- One side of the body of a 150 kg tracked mower, and its main frame member. 1,200 a year; left and right should be the same part.
- Datum: y forward from the rear panel, z up from the ground.
- Track gearmotor, on the inside, with its bolts put in from outside: 68 mm spigot at (224, 280); four M8 bolts at y ±36, z −32 and y ±24, z −58 from it; a 116 mm round boss 56 mm above it. Peak torque 98 N m.
- Arms for the track at (225, 102) and (515, 102). One may take 4.4 kN, 85 mm outside the wall. A rail and a post outside the wall share this load.
- Deck lift: M8 screws at (717, 257), (773, 257), (180, 200) and (180, 168). Its two shafts lie at (120, 257) and (745, 257). The push rod's pin, with a 16 mm head, goes in from outside at (728, 335).
- Engine and motors inside need cooling air through the side.
- Wet, muddy work outdoors.

Everything on this side bolts or welds to one plane, so I make it a flat plate: 4 mm S235, laser-cut. With no folds, the same blank serves left and right.

The gearmotor's spigot centres in a 68.4 mm hole, and its boss passes a 118 mm one. In the wall's plane the four bolts then carry only torque: the furthest takes 98,000 × 62.8 / 12,520 = 490 N, which is little for 4 mm plate.

Two skirts reach down to z 78 where the arms are welded, and the edge rises between them. A large window under the arched top lets air through. Two small lobes of metal stand into its top edge to carry the upper M4 screws of its cover.

An 18 mm hole in line with the push rod's pin lets the 16 mm head through from outside. Two more such holes lie in line with the lift's two shafts and give access to their ends. The M8 holes are 9 mm, which gives the welded frame some room.

The part in build123d (millimetres):

```python
"""Side wall, drawn flat: x here is the mower's y (forward), y is its z (up), and the thickness runs along z."""

import math
from build123d import *

WALL = 4
PANEL = 2  # thickness of the sheet-metal ledge that lies over the rear top corner
ARCH_Y, ARCH_Z, ARCH_R = 424, -136, 650
ARCH_FOOT = (112, 414)
ARCH_KINK, ARCH_END = -25.7, 20  # degrees from the crown
REAR_LOW = 190
NOSE = [(648, 474), (762, 419), (822, 335), (822, 216)]
SKIRT = [(760, 216), (700, 125), (620, 125), (585, 78), (440, 78), (410, 122), (360, 122), (330, 78), (148, 78), (60, REAR_LOW)]  # below the track's top run
WINDOW_R = 620
WINDOW_FROM, WINDOW_TO = -23.7, 27.7
WINDOW_SILL = [(705, 365), (675, 343), (630, 340), (606, 350), (300, 336), (135, 322), (100, 372)]
SILL_SCREWS = [(432, 332), (731, 358)]
ACCESS_HOLE = 18
LEDGE_TOP = 435
LEDGE_DEEP = 95
LEDGE_NOSE = 20
DRIVE_Y, DRIVE_Z, MOTOR_RISE = 224, 280, 56
GEARBOX_R = 58
SNOUT_R = 34
GEARBOX_BOLTS = [(36, -32), (-36, -32), (24, -58), (-24, -58)]
LIFT_Y, LIFT_Z, HOUSING_BOLTS = (120, 745), 257, 56
CRANK_L = 79.5
CRANK_LEAN = 12
PAD_SCREWS = [(60, -57), (60, -89)]
HOUSING_SCREWS = [(i * HOUSING_BOLTS / 2, 0) for i in (-1, 1)]
CLEAR = {3: 3.4, 4: 4.5, 5: 5.5, 6: 6.6, 8: 9, 10: 11}  # ISO 273


def polar(r, degrees, centre=(0, 0)):
    return (centre[0] + r * math.cos(math.radians(degrees)), centre[1] + r * math.sin(math.radians(degrees)))


def arch(r, degrees):
    """(y, z) on a circle about the arches' centre, so many degrees ahead of the crown."""
    return polar(r, 90 - degrees, (ARCH_Y, ARCH_Z))


INSERT_SCREWS = [arch(WINDOW_R - 4, -12.5), arch(WINDOW_R - 4, 11.6), *SILL_SCREWS]
CRANK_PIN = polar(CRANK_L, 90 + CRANK_LEAN, (LIFT_Y[1], LIFT_Z))

motor = (DRIVE_Y, DRIVE_Z + MOTOR_RISE)
with BuildPart() as wall:
    with BuildSketch() as outline:
        with BuildLine():
            Polyline(arch(ARCH_R, ARCH_END), *NOSE[1:], *SKIRT, (0, REAR_LOW), (0, LEDGE_TOP - PANEL), (LEDGE_DEEP - 7, LEDGE_TOP - PANEL), (LEDGE_DEEP - 3, LEDGE_TOP - 6), (LEDGE_DEEP - 3, ARCH_FOOT[1]), ARCH_FOOT, arch(ARCH_R, ARCH_KINK))
            ThreePointArc(arch(ARCH_R, ARCH_KINK), arch(ARCH_R, 0), arch(ARCH_R, ARCH_END))
        make_face()
        fillet(outline.vertices().sort_by_distance((0, LEDGE_TOP, 0))[0], LEDGE_NOSE - PANEL)
        with BuildLine():  # window, behind a screwed-on cover with air holes
            Polyline(arch(WINDOW_R, WINDOW_TO), *WINDOW_SILL, arch(WINDOW_R, WINDOW_FROM))
            ThreePointArc(arch(WINDOW_R, WINDOW_FROM), arch(WINDOW_R, 0), arch(WINDOW_R, WINDOW_TO))
        make_face(mode=Mode.SUBTRACT)
        with Locations(*INSERT_SCREWS):
            Circle(7)
        with Locations(motor):
            Circle(GEARBOX_R + 1, mode=Mode.SUBTRACT)
        with Locations((DRIVE_Y, DRIVE_Z)):
            Circle(SNOUT_R + 0.2, mode=Mode.SUBTRACT)  # pilot for the gearbox
    extrude(amount=WALL)
    with Locations(*[(y + a, z + b) for y, z, holes in ((DRIVE_Y, DRIVE_Z, GEARBOX_BOLTS), (LIFT_Y[0], LIFT_Z, PAD_SCREWS), (LIFT_Y[1], LIFT_Z, HOUSING_SCREWS)) for a, b in holes]):
        Hole(CLEAR[8] / 2)
    with Locations(*[(y, LIFT_Z) for y in LIFT_Y], CRANK_PIN):
        Hole(ACCESS_HOLE / 2)
    with Locations(*INSERT_SCREWS):
        Hole(CLEAR[4] / 2)

result = wall.part
```
